On a geologist's compass the angle of the opened lid gives the dip of the rock, and this part shows it on the far side of the hinge, to be read to about 1 degree over 0 to 220 degrees. It turns with the lid, clockwise as the lid opens when seen from outside, past a fixed line on the case that starts 17.5 mm from the hinge axis. Its seat is a round face of 16.7 mm radius, sunk 0.5 mm below the case's side, with a 10.5 mm bore in the middle. In this stands the hinge screw, which stays still as the lid turns: its 9.8 mm flange ends 0.15 mm below the seat, and its 5.5 mm head rises through the dial. The dial must not stand proud, must be zeroed at assembly, and faces rain, grit and rock. 1,500 are needed a year.

A flat plate is enough, so it is laser cut and engraved from 0.5 mm 5052 aluminium sheet, which fills the sunk seat flush. Black anodising with white-filled ticks gives the contrast.

The 5.7 mm hole runs round the screw's head with 0.1 mm a side. That centres the plate but lets it turn until the zero meets the line, after which it is bonded. The glue goes on the seat only, well clear of the bore, since glue on the screw would lock the hinge. The outside is 33.2 mm across, just inside the seat's edge, to bring the ticks close to the line and as far apart as they can be. At 16.4 mm radius, 2 degrees is 0.57 mm. With ticks 0.15 mm wide the eye can halve that, which gives the 1 degree asked for.

There are 111 ticks, longer every 10 degrees and longest every 20. The lid turns clockwise from this side, so they count anticlockwise.

Without figures the long ticks would have to be counted from zero, and a slip of one is 20 degrees. So figures 1.5 mm high are engraved every 20 degrees from 0 to 220, centred on 12 mm radius with their tops to the rim, and filled white like the ticks. Their corners reach 12.8 mm and the longest ticks end at 13.8 mm, which keeps the two apart. The widest figures take 3.0 mm of the 4.2 mm from one to the next. Their straight strokes are as wide as the ticks.

CAD program (FreeCAD, mm):

```python
"""Far dial."""

import FreeCAD as App
import Part
from FreeCAD import Vector

LID_TRAVEL = 221
CHEEK_R = 16.7
HEAD_D = 5.5
PLATE_T, TICK_W, TICK_DEEP = 0.5, 0.15, 0.3
FIGURE_R, FIGURE_PITCH, STROKE = 12, 1.1, 0.675  # a figure is two strokes high, and 1.5 with their width
STROKES = [  # x and y in strokes, turn, and the numerals that have it; 3, 5, 7 and 9 don't occur
    (0, 1, 0, "0268"),
    (0, 0, 0, "2468"),
    (0, -1, 0, "0268"),
    (-0.5, 0.5, 90, "0468"),
    (0.5, 0.5, 90, "01248"),
    (-0.5, -0.5, 90, "0268"),
    (0.5, -0.5, 90, "01468"),
]
O, Z = Vector(0, 0, 0), Vector(0, 0, 1)


def tick_length(n, short):
    return short * (2 if n % 10 == 0 else 1.5 if n % 5 == 0 else 1)


def engraved(plate, radius, marks, thickness):  # the white filling of the ticks, put in after dyeing, is left off
    """Radial ticks from (angle, length); a negative length runs inward from the radius."""
    ticks = []
    for a, length in marks:
        corner = Vector(min(radius, radius + length), -TICK_W / 2, thickness - TICK_DEEP)
        ticks.append(Part.makeBox(abs(length), TICK_W, TICK_DEEP, corner).rotated(O, Z, a))
    return plate.cut(ticks)


def annulus(inner, outer, thickness):
    return Part.makeCylinder(outer, thickness).cut(Part.makeCylinder(inner, thickness))


def figured(plate, figures, thickness):
    """Figures from (angle, text), with their tops to the rim."""
    length = STROKE + TICK_W
    corner = Vector(-length / 2, -TICK_W / 2, thickness - TICK_DEEP)
    for x, y, turn, numerals in STROKES:
        stroke = Part.makeBox(length, TICK_W, TICK_DEEP, corner).rotated(O, Z, turn)
        strokes = [
            stroke.translated(
                Vector(FIGURE_PITCH * (k - (len(text) - 1) / 2) + STROKE * x, FIGURE_R + STROKE * y, 0)
            ).rotated(O, Z, a - 90)
            for a, text in figures
            for k, numeral in enumerate(text)
            if numeral in numerals
        ]
        plate = plate.cut(strokes).removeSplitter()
    return plate


hand = 1

marks = [(hand * 2 * n, -tick_length(n, 1.3)) for n in range(LID_TRAVEL // 2 + 1)]

figures = [(hand * a, str(a)) for a in range(0, LID_TRAVEL, 20)]

dial = engraved(annulus(HEAD_D / 2 + 0.1, CHEEK_R - 0.1, PLATE_T), CHEEK_R - 0.3, marks, PLATE_T)

result = figured(dial, figures, PLATE_T)
Part.show(result)
```
